Under each motor pod of a spraying drone hangs a small sealed motor that spins a droplet disc at 16,000 rpm. We need its holder, 16,000 a year. The pod's flat underside is z = 0, with the motor's axis at the origin. A 16 mm hole in the pod on that axis takes the motor's lead, and the pod drains through it. Three screws of 2.9 mm enter the pod on a 54 mm circle at 0, 120 and 240 degrees. The motor is 27 mm across and 40 mm long, with a 5 mm shaft pointing down and two M3 threads 22 mm apart in its lower face. A liquid-feed collar 35 mm across joins the holder at z = -59 mm and shares those two screws. An 8 mm hose comes out of the pod at x = -23 mm and runs down outside. Spray chemicals wet everything.

A disc at 16,000 rpm needs a stiff holder, and the motor has to sit well below the pod. I mould a closed-ended tube with a flange in glass-filled nylon.

The tube tapers from about 35 mm at the flange to 33 mm at its end, where it meets the collar. Its bore narrows with 1° of draft from 30 to 28 mm, so the 27 mm motor drops in from above and still has 0.5 mm each side at the bottom. Walls, floor and flange are all about 2.5 mm thick, so they cool evenly.

The motor stands on the floor, which has an 8 mm hole for the shaft and two for the shared screws. The 64 mm flange spreads the load to the pod. Eight ribs, 10 mm deep, brace the corner where the tube would bend most; they leave out the directions of the screws and the hose. A 10 mm hole lets the hose through.

The motor covers the shaft hole and the screws fill the other two, so in a plain tube up to about 14 ml of what runs down from the pod would stand round the motor. A 4 mm hole through the tube's wall, on the side away from the hose, lets it out. Its centre is at z = -55 mm, so it dips just below the floor's surface and leaves no sill. A sliding pin in the mould forms it. Only what clings in the narrow gap stays, and the motor is sealed.

The model, in CadQuery:

```python
"""Atomizer stem. Here z = 0 lies 50 mm above the pod's underside, so the brief's z = -59 is -109."""

import math
import cadquery as cq

DRAFT = 1
CLEAR = {3: 3.4, 4: 4.5, 5: 5.5}
POD_BOTTOM = -50
STEM_PCD = 54
STEM_D, STEM_END, STEM_FLANGE_D, STEM_WALL = 34, -109, 64, 2.5
HOSE_X = -23
SPINNER_SHAFT = 5
SPINNER_SCREWS = [(0, -11), (0, 11)]
HOSE_D = 8


def tan(angle):
    return math.tan(math.radians(angle))


r, under = STEM_D / 2, POD_BOTTOM - STEM_WALL
stem = (
    cq.Workplane("XZ")
    .polyline([(0, STEM_END), (r - 0.5, STEM_END), (r + 0.4, under), (STEM_FLANGE_D / 2 - 0.1, under), (STEM_FLANGE_D / 2, POD_BOTTOM), (0, POD_BOTTOM)])
    .close()
    .revolve(360, (0, 0, 0), (0, 1, 0))
)

rib = cq.Workplane("XY", origin=(0, 0, under)).center(r + 2, 0).rect(9, 2).extrude(-10, taper=DRAFT)
for a in (30, 60, 90, 150):
    for s in (1, -1):
        stem = stem.union(rib.rotate((0, 0, 0), (0, 0, 1), s * a))

depth = POD_BOTTOM - STEM_END - STEM_WALL
bore = cq.Solid.makeCone(STEM_D / 2 - 2, STEM_D / 2 - 2 - depth * tan(DRAFT), depth, cq.Vector(0, 0, POD_BOTTOM), cq.Vector(0, 0, -1))
stem = stem.cut(cq.Workplane(obj=bore))

flange_holes = (
    cq.Workplane("XY", origin=(0, 0, under))
    .polarArray(STEM_PCD / 2, 0, 360, 3)
    .circle(CLEAR[3] / 2)
    .extrude(STEM_WALL)
    .union(cq.Workplane("XY", origin=(HOSE_X, 0, under)).circle(HOSE_D / 2 + 1).extrude(STEM_WALL))
)
floor_holes = (
    cq.Workplane("XY", origin=(0, 0, STEM_END))
    .circle((SPINNER_SHAFT + 3) / 2)
    .extrude(STEM_WALL)
    .union(cq.Workplane("XY", origin=(0, 0, STEM_END)).pushPoints(SPINNER_SCREWS).circle(CLEAR[3] / 2).extrude(STEM_WALL))
)
stem = stem.cut(flange_holes).cut(floor_holes)

# drain, cut just into the floor
drain = cq.Solid.makeCone(2, 2 - 5 * tan(DRAFT), 5, cq.Vector(r + 1, 0, STEM_END + STEM_WALL + 1.5), cq.Vector(-1, 0, 0))
stem = stem.cut(cq.Workplane(obj=drain))

result = stem
```
